This housing carries a track's drive shaft through the side of a sealed robot hull and holds the gearbox inside. Take the hull side's inner face as zero, outward positive. The plate has a 66.4 mm hole and four 9 mm holes on an 85 mm circle; a 1.5 mm shim lies against its inner face. A 68 x 2 O-ring in the shim's 72.4 mm bore seals the flange to the plate, and bonded seals go under the screw heads. The gearbox face is at -12, with a spigot 70 mm across and 3 high and four M8 threads on the same circle. The 25 mm shaft has 6205 bearings (52 x 15) from -8.7 and from 57, then a 32 x 47 x 7 seal from 74, which runs on a 32 mm sleeve. The sprocket's hub begins at 84. The belt pulls sideways with up to 1 kN at 124, and the gearbox reacts 120 N m. Wet sand lies outside. Make 80 a year.

The sprocket overhangs, so the bearings have to sit far apart and in line. With 1 kN at 124 and bearing centres at -1.2 and 64.5, the outer one takes 125 / 66 = 1.9 kN. A 6205 carries that easily.

Both seats are one 52 mm bore, cut in one pass, so they can't be out of line. It ends at 72 in a shoulder that stops the outer bearing. Beyond it a 47 mm bore takes the seal. The body is 66 mm outside, a 7 mm wall, and ends at 82, short of the hub.

The flange, 110 mm across, lies between shim and gearbox. A recess 70 mm wide and 3.5 deep centres the gearbox on the same axis. Four 9 mm holes let the M8 screws run from outside the hull straight into the gearbox, so one set clamps everything. Each takes 120 / 0.0425 / 4 = 706 N by friction. I turn it from 6061-T6 bar.

The part in CadQuery (millimetres):

```python
"""Bearing housing."""

import cadquery as cq

EDGE = 0.5  # lead-in chamfers
CLEAR = {3: 3.4, 4: 4.5, 5: 5.5, 6: 6.6, 8: 9, 10: 11, 12: 12.5}  # clearance holes
B6205 = (25, 52, 15, 33.6)
HOUSING_D, HOUSING_L, HOUSING_FLANGE, HOUSING_FLANGE_T = 66, 82, 110, 12
HOUSING_SHIM = (72.4, 1.5)
GEAR_PILOT, GEAR_PILOT_H, GEAR_PCD = 70, 3, 85  # face of a size 50 worm gearbox
DRIVE_BEARINGS = (-8.7, 57)
SEAL = (32, 47, 7)

back, shoulder = -HOUSING_FLANGE_T, DRIVE_BEARINGS[1] + B6205[2]
recess, face = back + GEAR_PILOT_H + 0.5, -HOUSING_SHIM[1]

# flange and barrel, with the seal bore right through
housing = (
    cq.Workplane("XY", origin=(0, 0, back))
    .circle(HOUSING_FLANGE / 2)
    .extrude(face - back)
    .edges("%CIRCLE")
    .chamfer(EDGE)
    .faces(">Z")
    .workplane()
    .circle(HOUSING_D / 2)
    .extrude(HOUSING_L - face)
    .faces(">Z")
    .workplane()
    .hole(SEAL[1])
    .faces(">Z")
    .edges()
    .chamfer(1)
)

# bearing bore and gearbox pilot, from the back
housing = (
    housing.faces("<Z")
    .workplane()
    .hole(B6205[1], shoulder - back)
    .faces("<Z")
    .workplane()
    .hole(GEAR_PILOT, recess - back)
)
housing = housing.faces("<Z").edges(cq.selectors.RadiusNthSelector(0)).chamfer(EDGE)
housing = (
    housing.edges("%CIRCLE")
    .filter(lambda e: abs(e.radius() - B6205[1] / 2) < 0.01)
    .edges("<Z")
    .chamfer(EDGE)
)

# flange screws
result = (
    housing.faces("<Z")
    .workplane()
    .polarArray(GEAR_PCD / 2, 45, 360, 4)
    .hole(CLEAR[8])
)
```
